Design the body of a 20 kg pipe crawler, 200 a year. Datum: floor, midway between the axles; "out" is from the middle.

- Four axle cartridges: ±155, 58 up; 40 mm spigots, flanges 27 out, four M3 on a 49 circle. Tyres: 116 across, from 31 out.
- Gears along the keel: 24 wide up to 68 high, then 18 wide up to 92, on a 4 mm belly plate whose underside is 20 up.
- Each flank, 58 up: a 62 mm coupling barrier seated 16.6 out and a motor (M3, 49 square), both 48.1 ahead; a 75 x 56 x 52 battery 42 astern, from 16.5 out; a cover at 58 out.
- On top, under a lid at 118: a 184 x 54 board; modem and sonde on M2.5 screws 14.3 out, seated at 96.
- Tail: six M4, 200 astern, pulling 580 N.
- Nose, 106 up: a lifting bridge on two M4, 181.5 ahead and 17.5 out; half of its eye, 22 wide and 12 high, is sunk into the nose. Four M3 lifting points: ±112, 111 up, 27 out.
- On each shoulder an M5 test port to the dry room: 74 ahead, 47 out, 112 up.

Gears run in grease; the electrics stay dry under 50 m of sewage.

Axles, gears and seals all take their places from this body, so it is one piece, milled from a 6061-T6 billet and anodised.

Between the wheels it is 54 wide, which leaves 4 to each tyre. Amidships it widens to 116 for motors and batteries, and arches of 64 radius clear the tyres by 6.

The gear tunnel is cut from below, the board channel from above and a bay from each flank. Wire wells join the bays to the channel, while the coupling barriers close the tunnel off from the bays. Its roof is 3.5 thick, and 4 stand between it and each battery. The tunnel is 25 wide but only 22 in its top 4.5, which leaves a wall of 2 beside the threads of modem and sonde. At 25 it would be half a millimetre.

Tunnel, channel and bays each have a groove 2.7 wide and 1.5 deep for a 2 mm O-ring, cut in a flat face that one set-up reaches.

Where the channel narrows fore and aft of the board, its groove turns four inward corners. Along the channel's edge their outer wall would have only 1.3 radius; a 2 mm cord needs 6, three times its thickness, or it can kink and leak. So the groove leaves the edge there and crosses on a slant of 45 degrees, with an outer wall of 6 radius at each inward turn, and 4 of deck remain outside it. The slants shorten the groove's middle line from 808 to 797, so an O-ring of 252 x 2, not 256 x 2, is asked of the lid's designer.

The part in CadQuery (millimetres):

```python
"""Hull."""

import math
import cadquery as cq

UP = (0, 0, 1)
DOWN = (0, 0, -1)
ASTERN = (1, 0, 0)
LEFT, RIGHT = SIDES = (-1, 1)
PITCH = {2: 0.4, 2.5: 0.45, 3: 0.5, 4: 0.7, 5: 0.8}
SUNK_HEAD = 2.24
THICK_CORD = (2, 2.7, 1.5)  # O-ring cord and its groove: d, width, depth
SEAL_LAND = 1


def centres(a, b):
    (module, teeth_a, shift_a), (_, teeth_b, shift_b) = a, b
    return module * ((teeth_a + teeth_b) / 2 + shift_a + shift_b)


AXLE_X = 155
AXLE_Z = 58
AXLES = [(end * AXLE_X, side) for side in SIDES for end in (-1, 1)]
SPINE, WAIST, DECK = 27, 58, 41  # half widths
KEEL_Z, SHOULDER_Z, DECK_Z, NOSE_Z = 20, 101, 118, 106
HULL_END, NOSE_X, NOSE_TOP_X, DECK_FRONT, WAIST_X, ARCH_R = 200, -205, -195, -174, 106, 64
TUNNEL, TUNNEL_TOP = (390, 25, 8.2), 92.5  # gear tunnel
TUNNEL_ROOF, TUNNEL_STEP_Z = (380, 22, 8.2), 88  # narrower over the gears, which leaves a wall beside the screws of modem and sonde
CHANNEL_Z, CHANNEL_X, CHANNEL_WIDTH, BOARD_BAY, POCKET_R = 96, (-164, 190), 34, (192, 58), 6.5
SEAL_SLANT = (93, 105)  # between these the lid's O-ring crosses from the board bay's side to the channel's, at 45 degrees
BAY, BAY_Y = (162, 64, 10), 30  # motor and battery bay
CRADLE, CRADLE_X, CRADLE_Y = (76, 57, POCKET_R), 42, 16.5
WELL_X, WELL_LENGTH, WELL_Y, WELL_Z = -6, 16, 17, 68  # wire well from bay to board
PLUG_SPOTS = [(-74, side * 47, 112) for side in SIDES]
PLUG_VENT = (2.5, 31)
PORT_TAP = 11.2
VENT_RISER, VENT_RISER_Y = (4.5, 7), 25.5  # joins each vent to the floor of the board bay
LIFTING_POINTS = [(-112, 111), (112, 111)]
BRIDGE_EYE, NOSE_GROOVE = (22, 12), 6  # half of the eye is sunk into the nose
BRIDGE_SCREWS = [(-181.5, side * 17.5) for side in SIDES]
CORNER_SCREWS = [(x, z) for x in (-85.5, 85.5) for z in (27.5, 88.5)]
NOTCH_SCREWS = [(x, 97) for x in (-56, 56)]
LID_SCREWS = [(x, side * y) for x, y in [(-167, 22), (-125, 23.5), (-92, 36.5), (-46, 36.5), (0, 36.5)] for side in SIDES] + [(40, -36.5)]
STERN_SCREWS = [(x, side * 23.5) for x in (168, 194) for side in SIDES]
BELLY = 4
BELLY_Z = KEEL_Z + BELLY
BELLY_SCREWS = [(x, side * 21) for x in (-184, -128, -82, -12, 88, 128, 184) for side in SIDES]
AXLE_GEAR = (1.25, 52, -0.3)  # module, teeth, shift
LARGE_IDLER = (1.25, 52, 0)
PINION = (1.25, 15, 0.3)
LARGE_IDLER_X = -AXLE_X + centres(AXLE_GEAR, LARGE_IDLER)
PINION_X = LARGE_IDLER_X + centres(LARGE_IDLER, PINION)
BARRIER_Y = 16.6
BARRIER_BORE = 62
ROTOR_ROOM = 57
MOTOR_HOLES = 49
MOTOR_SCREWS = [(PINION_X + a * MOTOR_HOLES / 2, AXLE_Z + b * MOTOR_HOLES / 2) for a in SIDES for b in SIDES]
AXLE_BORE = 40
HOUSING_CIRCLE = 49
BOARD_SCREWS = [(x, side * 22) for x in (-87, -56, 48, 87) for side in SIDES]
MODEM_X = 144
SONDE_X = -131
EAR_Y = 14.3
MODEM_SCREWS = [(MODEM_X + side * 33, side * EAR_Y) for side in SIDES]
SONDE_SCREWS = [(SONDE_X - 10, side * EAR_Y) for side in SIDES]
TAIL_PORT = (8, 103)
TAIL_SCREWS = [(side * 20, z, seat) for z, seat in [(108, 204), (62, 222), (34, 222)] for side in SIDES]


def on(at, out):
    """The place at a point, with z along out."""
    return cq.Plane(at, UP if out == ASTERN else ASTERN, out)


def abeam(x, y, z, side):
    """The place y from the middle on one side, with z pointing outward."""
    return on((x, side * y, z), (0, side, 0))


def both(points, y):
    """Places at (x, z) on the left side, then on the right."""
    return [abeam(x, y, z, side) for side in SIDES for x, z in points]


def at_axles(y, points=((0, 0),)):
    return [abeam(x + u, y, AXLE_Z + v, side) for x, side in AXLES for u, v in points]


def round_about(circle, angles):
    return [(circle / 2 * math.cos(math.radians(a)), circle / 2 * math.sin(math.radians(a))) for a in angles]


def level(points, z, out=UP):
    return [on((x, y, z), out) for x, y in points]


def drill(body, places, d, depth):
    tools = [cq.Solid.makeCylinder(d / 2, depth, place.origin, -place.zDir) for place in places]
    return body.cut(cq.Workplane().newObject(tools))


def tap(body, places, size, depth):
    """Blind threads, drilled two pitches deeper."""
    pitch = PITCH[size]
    body = drill(body, places, size, depth)
    return drill(body, places, size - pitch, depth + 2 * pitch)


def sink(body, places, small, large):
    tools = [cq.Solid.makeCone(large / 2, small / 2, (large - small) / 2, place.origin, -place.zDir) for place in places]
    return body.cut(cq.Workplane().newObject(tools))


def seat(body, places, d, depth, lead_in):
    """Bores with a lead-in."""
    body = drill(body, places, d, depth)
    return sink(body, places, d, d + 2 * lead_in)


def rounded(length, width, radius):
    x, y = length / 2, width / 2
    outline = cq.Wire.makePolygon([cq.Vector(-x, -y), cq.Vector(x, -y), cq.Vector(x, y), cq.Vector(-x, y)], close=True)
    return outline.fillet2D(radius, outline.Vertices())


def pocket(body, place, outline, depth, islands=()):
    tool = cq.Solid.extrudeLinear(outline, list(islands), cq.Vector(0, 0, -depth))
    return body.cut(cq.Workplane(obj=tool.moved(cq.Location(place))))


def seal_groove(body, place, opening, cord):
    _, width, depth = cord
    inner = opening.offset2D(SEAL_LAND)[0]
    outer = opening.offset2D(SEAL_LAND + width)[0]
    return pocket(body, place, outer, depth, [inner])


def channel_outline(flank, inward_radius):
    """A flank and its mirror image, with the corners rounded."""
    narrow = CHANNEL_WIDTH / 2
    points = flank + [(x, -y) for x, y in flank[::-1]]
    outline = cq.Wire.makePolygon([cq.Vector(x, y) for x, y in points], close=True)
    outline = outline.fillet2D(POCKET_R, [v for v in outline.Vertices() if abs(v.Y) > narrow + 1 or abs(v.X) > WAIST_X])
    return outline.fillet2D(inward_radius, [v for v in outline.Vertices() if abs(v.Y) < narrow + 1 and abs(v.X) < WAIST_X])


def channel_opening():
    end, wide, narrow = BOARD_BAY[0] / 2, BOARD_BAY[1] / 2, CHANNEL_WIDTH / 2
    front, rear = CHANNEL_X
    flank = [(front, -narrow), (-end, -narrow), (-end, -wide), (end, -wide), (end, -narrow), (rear, -narrow)]
    return channel_outline(flank, 5)


def channel_seal():
    """The outline that the channel's groove follows; its inward turns leave the groove an outer wall of three cords' radius."""
    wide, narrow = BOARD_BAY[1] / 2, CHANNEL_WIDTH / 2
    (start, end), (front, rear) = SEAL_SLANT, CHANNEL_X
    d, width, _ = THICK_CORD
    flank = [(front, -narrow), (-end, -narrow), (-start, -wide), (start, -wide), (end, -narrow), (rear, -narrow)]
    return channel_outline(flank, SEAL_LAND + width + 3 * d)


HOUSING_SCREWS = round_about(HOUSING_CIRCLE, range(45, 360, 90))
TEST_PLUGS = [on(at, (0, side, 1)) for at, side in zip(PLUG_SPOTS, SIDES)]

hull = (
    cq.Workplane("YZ")
    .polyline([(-WAIST, KEEL_Z), (WAIST, KEEL_Z), (WAIST, SHOULDER_Z), (DECK, DECK_Z), (-DECK, DECK_Z), (-WAIST, SHOULDER_Z)])
    .close()
    .extrude(WAIST_X, both=True)
)
hull = drill(hull, [abeam(end * AXLE_X, WAIST, AXLE_Z, RIGHT) for end in SIDES], 2 * ARCH_R, 2 * WAIST)
spine = (
    cq.Workplane("XZ")
    .moveTo(-HULL_END, KEEL_Z)
    .lineTo(HULL_END, KEEL_Z)
    .lineTo(HULL_END, DECK_Z)
    .lineTo(DECK_FRONT, DECK_Z)
    .lineTo(DECK_FRONT, NOSE_Z)
    .lineTo(NOSE_TOP_X, NOSE_Z)
    .threePointArc((NOSE_X, AXLE_Z), (-HULL_END, KEEL_Z))
    .close()
    .extrude(SPINE, both=True)
)
hull = hull.union(spine)

# greased gear tunnel along the keel
hull = hull.cut(
    cq.Workplane()
    .box(HULL_END - NOSE_X, 2 * (SPINE + 0.2), BELLY_Z, centered=(False, True, False))
    .translate((NOSE_X, 0, 0))
)
keel, deck = on((0, 0, BELLY_Z), DOWN), on((0, 0, DECK_Z), UP)
hull = pocket(hull, keel, rounded(*TUNNEL), TUNNEL_STEP_Z - BELLY_Z)
hull = pocket(hull, keel, rounded(*TUNNEL_ROOF), TUNNEL_TOP - BELLY_Z)
hull = seal_groove(hull, keel, rounded(*TUNNEL), THICK_CORD)

# dry channel for the boards
hull = pocket(hull, deck, channel_opening(), DECK_Z - CHANNEL_Z)
hull = seal_groove(hull, deck, channel_seal(), THICK_CORD)

# a dry bay on each side for drive motor and battery
well_top, well_width = AXLE_Z + BAY[1] / 2, BOARD_BAY[1] / 2 - WELL_Y
for side in SIDES:
    hull = pocket(hull, abeam(0, WAIST, AXLE_Z, side), rounded(*BAY), WAIST - BAY_Y)
    hull = seal_groove(hull, abeam(0, WAIST, AXLE_Z, side), rounded(*BAY), THICK_CORD)
    hull = pocket(hull, abeam(CRADLE_X, BAY_Y, AXLE_Z, side), rounded(*CRADLE), BAY_Y - CRADLE_Y)
    hull = pocket(hull, abeam(WELL_X, BAY_Y, (WELL_Z + well_top) / 2, side), rounded(WELL_LENGTH, well_top - WELL_Z, POCKET_R), BAY_Y - WELL_Y)
    hull = pocket(hull, on((WELL_X, side * (WELL_Y + well_width / 2), CHANNEL_Z), UP), rounded(WELL_LENGTH, well_width, 4.5), CHANNEL_Z - well_top + POCKET_R)
hull = seat(hull, both([(PINION_X, AXLE_Z)], BAY_Y), BARRIER_BORE, BAY_Y - BARRIER_Y, 0.8)
hull = drill(hull, both([(PINION_X, AXLE_Z)], BARRIER_Y), ROTOR_ROOM, BARRIER_Y)
hull = seat(hull, at_axles(SPINE), AXLE_BORE, SPINE, 0.8)
hull = tap(hull, level(BELLY_SCREWS, BELLY_Z, DOWN) + level(LID_SCREWS, DECK_Z) + both(MOTOR_SCREWS, BAY_Y) + at_axles(SPINE, HOUSING_SCREWS), 3, 7)
hull = tap(hull, both(CORNER_SCREWS, WAIST), 3, 8)
hull = tap(hull, both(NOTCH_SCREWS, WAIST) + both(LIFTING_POINTS, SPINE) + level(STERN_SCREWS, DECK_Z), 3, 6)
hull = tap(hull, level(BOARD_SCREWS, CHANNEL_Z), 3, 4.2)
hull = tap(hull, level(MODEM_SCREWS + SONDE_SCREWS, CHANNEL_Z), 2.5, 5)
hull = tap(hull, level(BRIDGE_SCREWS, NOSE_Z), 4, 10.2)
hull = pocket(hull, on((NOSE_X, 0, NOSE_Z), UP), rounded(2 * (DECK_FRONT - NOSE_X), BRIDGE_EYE[0], POCKET_R), NOSE_GROOVE)
hull = tap(hull, TEST_PLUGS, 5, PORT_TAP)
hull = sink(hull, TEST_PLUGS, 5, 5 * SUNK_HEAD)
hull = drill(hull, TEST_PLUGS, *PLUG_VENT)
hull = drill(hull, level([(at[0], side * VENT_RISER_Y) for at, side in zip(PLUG_SPOTS, SIDES)], CHANNEL_Z), *VENT_RISER)
hull = tap(hull, [on((HULL_END, y, z), ASTERN) for y, z, _ in TAIL_SCREWS], 4, 9.2)
hull = drill(hull, [on((HULL_END, 0, TAIL_PORT[1]), ASTERN)], TAIL_PORT[0], HULL_END - CHANNEL_X[1])

result = hull
```
